Battery packs for a pool robot: 28 round cells of 18.4 mm stand in seven columns of four, at 19.8 mm pitch both ways. The four cells of a column work in parallel and the columns in series. This piece joins two neighbouring columns, the plus ends of one to the minus ends of the next.

Take the middle of the eight cells as datum. Plastic bars, 1.6 mm high, leave at least 13.8 mm free to each side across the columns. Along the columns, which stand upright, there is 40 mm upward and 36.6 mm downward, where ribs of the box begin. The piece must stay below the bars' tops. The plus contacts are 6.6 mm wide and stand 1.2 mm above the rims of their cans, which are minus and must not be touched. Everything is spot welded from outside.

The pack is fused at 10 A and normally gives up to 4.4 A. It sits in a dry, closed box. Each pack takes six, so 120,000 a year.

Eight welds and a short path for the current: one flat plate over both columns does it. It is 26.8 x 69.4 mm, which covers every contact and stays at least 0.4 mm clear of the bars and 1.9 mm clear of the box's ribs. At the plus ends it also passes over the minus rims, with only the 1.2 mm gap and the cells' thin sleeves between. A touch there would short the cells with no fuse in the way, so each plus end should get a stuck-on insulating ring before welding, as is usual in such packs.

Steel welds easily to the cells' steel cans, and nickel plating on the strip keeps its faces from rusting. The stamped edges are bare, which the dry box allows. It conducts less well than nickel or copper, but the path is wide. Each row is 17 mm wide and 0.3 mm thick over 19.8 mm, about 0.6 milliohm, and four rows share the current. At 10 A the loss is under 20 mW.

At 0.3 mm the plate is thin enough for a small spot welder and lies well below the bars. Over each cell there is a slot, 5 x 1 mm. The two electrodes press on either side of it, so the welding current has to go down through the contact and not straight across the plate.

At 120,000 a year it is stamped from strip, with rounded corners.

The part in build123d (millimetres):

```python
"""Series link."""

from build123d import *

CELL_PITCH = 19.8
PARALLEL = 4
LINK_T = 0.3
LINK_SLOT = (5, 1)


def link_size(columns):
    return (columns - 1) * CELL_PITCH + 7, (PARALLEL - 1) * CELL_PITCH + 10, 1.5


columns = 2

with BuildPart() as plate:
    with BuildSketch():
        RectangleRounded(*link_size(columns))
        with GridLocations(CELL_PITCH, CELL_PITCH, columns, PARALLEL):
            SlotOverall(*LINK_SLOT, rotation=90, mode=Mode.SUBTRACT)
    extrude(amount=LINK_T)

result = plate.part
```
